A mower deck with its engine hangs from four swinging cranks, two on each side. Design the piece that joins one side of the deck to its two cranks.

Datum: the front pin's axis; y rearward, z up.

- 14 mm pins at y = 0 and 319, both at z = 0. Each runs in a flanged bush, 14 × 16 × 7 mm with a 1 mm flange.
- The deck's top is 3 mm steel sheet at z = −49. Its straight side edge ends 18.8 mm behind the rear pin.
- The crank's outer face and the pin's clip are 8.8 mm apart; the piece, the bush's flange and some play share that gap.
- Deck, engine and clippings weigh 541 N. The machine works across 45 degree slopes, where one side may take the whole sideways load.
- The pins on both sides of the deck must line up.
- Vibration, wet grass. 1,200 a year.

One plate with both eyes holds the 319 mm pin distance better than two separate brackets, and its long foot spreads load into the thin deck. It is 6 mm S235: with the 1 mm flange, that leaves 1.8 mm of play in the gap.

The foot is 382 mm long and ends 18 mm behind the rear pin, where the deck's edge is still straight. Between the eyes the web is only 20 mm high; at the eyes it rises to 67 mm.

Across a 45 degree slope the side load is 541 × 0.707 = 383 N, or 191 N an eye. At the foot, over the 63 mm width of the rear eye's base, that gives 191 × 49 / 378 = 25 MPa.

The blank is laser cut, with two 18 mm tabs that drop into the deck's top. Welding would shift finished eyes, so the 16 mm bores are drilled and reamed in line on the welded deck.

The part in FreeCAD (millimetres):

```python
"""Hanger. A web along each side of the deck, with a bushed eye for each crank.

The front pin's axis, the brief's datum, lies at y = -113, z = 297 here; x = 0 is the middle of the plate's thickness.
"""

import math
import FreeCAD as App
import Part
from FreeCAD import Vector

PLATE = 3
LUG_T = 6
TAB = 18
FRONT_PIVOT, REAR_PIVOT = (-347, 317), (-28, 317)
DECK_ARM = (234, -20)
BUSH_D = 16
DECK_TOP = 248
HANGER_TAB_Y = (-110, 190)


def plus(a, b):
    return a[0] + b[0], a[1] + b[1]


def blend(before, corner, after, r):
    """Start, middle and end of the arc that rounds a corner."""
    p = Vector(0, *corner[:2])
    a, b = (Vector(0, *before[:2]) - p).normalize(), (Vector(0, *after[:2]) - p).normalize()
    half, inward = a.getAngle(b) / 2, (a + b).normalize()
    centre = p + inward * (r / math.sin(half))
    return p + a * (r / math.tan(half)), centre - inward * r, p + b * (r / math.tan(half))


def outline(corners):
    """A face through corners (y, z) or (y, z, radius)."""
    runs = [blend(corners[i - 1], c, corners[(i + 1) % len(corners)], c[2]) if len(c) > 2 else (Vector(0, *c),)
            for i, c in enumerate(corners)]
    edges = []
    for run, following in zip(runs, runs[1:] + runs[:1]):
        if len(run) == 3:
            edges.append(Part.Arc(*run).toShape())
        if (following[0] - run[-1]).Length > 1e-6:
            edges.append(Part.LineSegment(run[-1], following[0]).toShape())
    return Part.Face(Part.Wire(edges))


PIVOTS = (FRONT_PIVOT, REAR_PIVOT)
DECK_PINS = [plus(p, DECK_ARM) for p in PIVOTS]

(front, z), (rear, _) = DECK_PINS
web = DECK_TOP + 20
profile = outline([(front - 45, DECK_TOP), (rear + 18, DECK_TOP),
                   (rear + 18, z + 18, 17), (rear - 12, z + 18, 17), (rear - 45, web, 20),
                   (front + 45, web, 20), (front + 12, z + 18, 17), (front - 14, z + 18, 17)])
hanger = profile.translated(Vector(-LUG_T / 2, 0, 0)).extrude(Vector(LUG_T, 0, 0))
tabs = [Part.makeBox(LUG_T, TAB, PLATE, Vector(-LUG_T / 2, y - TAB / 2, DECK_TOP - PLATE)) for y in HANGER_TAB_Y]
hanger = hanger.multiFuse(tabs).removeSplitter()
for pin in DECK_PINS:
    hanger = hanger.cut(Part.makeCylinder(BUSH_D / 2, LUG_T, Vector(-LUG_T / 2, *pin), Vector(1, 0, 0)))

result = hanger
Part.show(result)
```
